- Anchors the front eye of a rod that holds a tractor's sprung drive axle fore and aft.
- Rod eye: 40 mm wide, axis across the tractor, 38.5 mm behind the bulkhead's rear face and 140 mm above ground. An M16 × 60 screw passes through it from the inboard side.
- The part sits against the eye's outboard face and is welded to the bulkhead, a steel plate whose lower edge is 115 mm above ground. Nothing may hang below that edge.
- The rod pushes and pulls with 2,250 N, level and square to the bulkhead.
- Open to spray and grit from the wheels.
- 80 a year.

The eye lies beside the lug, so the rod's force acts 29.5 mm from the lug's middle plane and bends it sideways. That asks for thickness. I take 19.05 mm S355 plate, cut by laser. The section through the hole has about 50 mm of steel left, so 2,250 × 29.5 N mm over 3,000 mm³ gives 22 MPa, and the direct pull adds 2.

The same thickness holds the M16 thread over 1.2 diameters. No nut is needed on the outboard side.

The bulkhead ends only 25 mm below the screw's axis, so the lug can't spread downwards. It keeps 24 mm there and rises to 70 mm above the axis at its root. The weld gets 94 mm on each side that way. The free end is rounded about the eye.

CAD program (CadQuery, mm):

```python
"""Bulkhead lug, drawn lying flat. The origin is on the screw's axis; x points aft and y up."""

import cadquery as cq

PLATE = 9.53
HEAVY = 19.05
BULKHEAD_X = 1165
AXLE_X = 1413
ROD_LONG = 320
ROD_BOSS = 24
ROD_X = 120


def rod_lug(corners, radius):
    """A plate about the screw of a rod's eye."""
    return (
        cq.Workplane("XY")
        .polyline(corners)
        .close()
        .extrude(HEAVY)
        .edges("|Z and >X")
        .fillet(radius)
        .faces(">Z")
        .workplane(origin=(0, 0, 0))
        .hole(16)
    )


root, r = BULKHEAD_X + PLATE - (AXLE_X + ROD_X - ROD_LONG), ROD_BOSS

result = rod_lug([(root, -r), (r, -r), (r, r), (root, 70)], r - 1)
```
